- The front end of a fibre inspection microscope, onto which technicians push adapter tips many times a day.
- All distances run back from its front face.
- Tips: bore for a 9.4 mm spigot, a slot for a 1 mm key, tail seating at 5.2 mm.
- A captive nut pulls the tip home. Its thread clears 11 mm; its rear flange has a 9.8 mm bore, and must be stopped from coming off forward.
- A lens tube, 7.95 mm in diameter, slides inside. Its front end moves between 0.6 and 2.6 mm, and this part centres it within 0.03 mm.
- A barrel holds the stem in a 9.75 mm bore from 17.8 to 30 mm. The key's angle is set at assembly.
- 50 N sideways, 17.2 mm ahead of the front face.
- Needed: 4,000 a year.

Repeated tip changes would wear a plated or anodised surface, so the nose is solid stainless steel 303, which also turns well. The key is milled from the same metal.

A 10.4 mm shoulder from 5.2 to 6.8 mm does two jobs. The tip seats on its front, and the nut's flange bears on its back with 0.3 mm of overlap. The 9.7 mm stem behind lets the nut slide, and enters the barrel with room for adhesive.

Only the first 7 mm of the bore is held to 8 mm, giving the tube 0.025 mm on the radius. The rest opens to 8.2 mm, so the precise length stays short. A small flat cut each side of the key removes the cutter's root radius and lets the tip's slot meet square flanks.

At the barrel's mouth the side load gives 50 x 35/43.8 = 40 MPa, which is low for this steel.

CAD program (CadQuery, mm):

```python
"""Nose."""

import cadquery as cq

TUBE_BORE = 8
CLEAR_BORE = 8.2
NOSE_LAND_L = 7
NOSE_L, NOSE_D, SPIGOT_D, SPIGOT_L, SHOULDER_D, SHOULDER_Z, KEY_W = 30, 9.7, 9.4, 5.2, 10.4, 6.8, 1
KEY_ROOT, KEY_RELIEF = 4.6, 1.5  # a flat each side of the key keeps its flanks square
NOSE = ((SHOULDER_D / 2, 0), (SHOULDER_D / 2, SHOULDER_Z), (NOSE_D / 2, SHOULDER_Z), (NOSE_D / 2, NOSE_L - 0.6), (NOSE_D / 2 - 0.25, NOSE_L))


def drilled(d, length):
    """A hole that ends in the drill's point."""
    return turned(((d / 2, 0), (d / 2, length), (0.01, length + 0.3 * d)))


def turned(outline, bore=0):
    """A round piece from its outline (r, z) and a plain bore."""
    return (
        cq.Workplane("XZ")
        .polyline([*outline, (bore / 2, outline[-1][1]), (bore / 2, outline[0][1])])
        .close()
        .revolve(360, (0, 0, 0), (0, 1, 0))
    )


def keyed_spigot():
    """The tip's spigot with its key, before the key's roots are squared."""
    key = cq.Workplane("XY").box(SHOULDER_D / 2 + 1, KEY_W, SPIGOT_L, centered=(False, True, False))
    return (
        cq.Workplane("XY")
        .circle(SPIGOT_D / 2)
        .extrude(SPIGOT_L)
        .union(key)
        .edges("|Z and (not >X)")
        .fillet(0.8)
    )


clearance = drilled(CLEAR_BORE, NOSE_L - NOSE_LAND_L).rotate((0, 0, 0), (1, 0, 0), 180).translate((0, 0, NOSE_L))
around_spigot = cq.Workplane("XY").circle(SHOULDER_D).extrude(SPIGOT_L).cut(keyed_spigot())
key_reliefs = (
    cq.Workplane("YZ", origin=(KEY_ROOT, 0, 0))
    .rarray(KEY_W + KEY_RELIEF, 1, 2, 1)
    .slot2D(2 * SPIGOT_L + KEY_RELIEF, KEY_RELIEF, 90)
    .extrude(2)
)

result = turned(NOSE, TUBE_BORE).cut(clearance).cut(around_spigot).cut(key_reliefs)
```
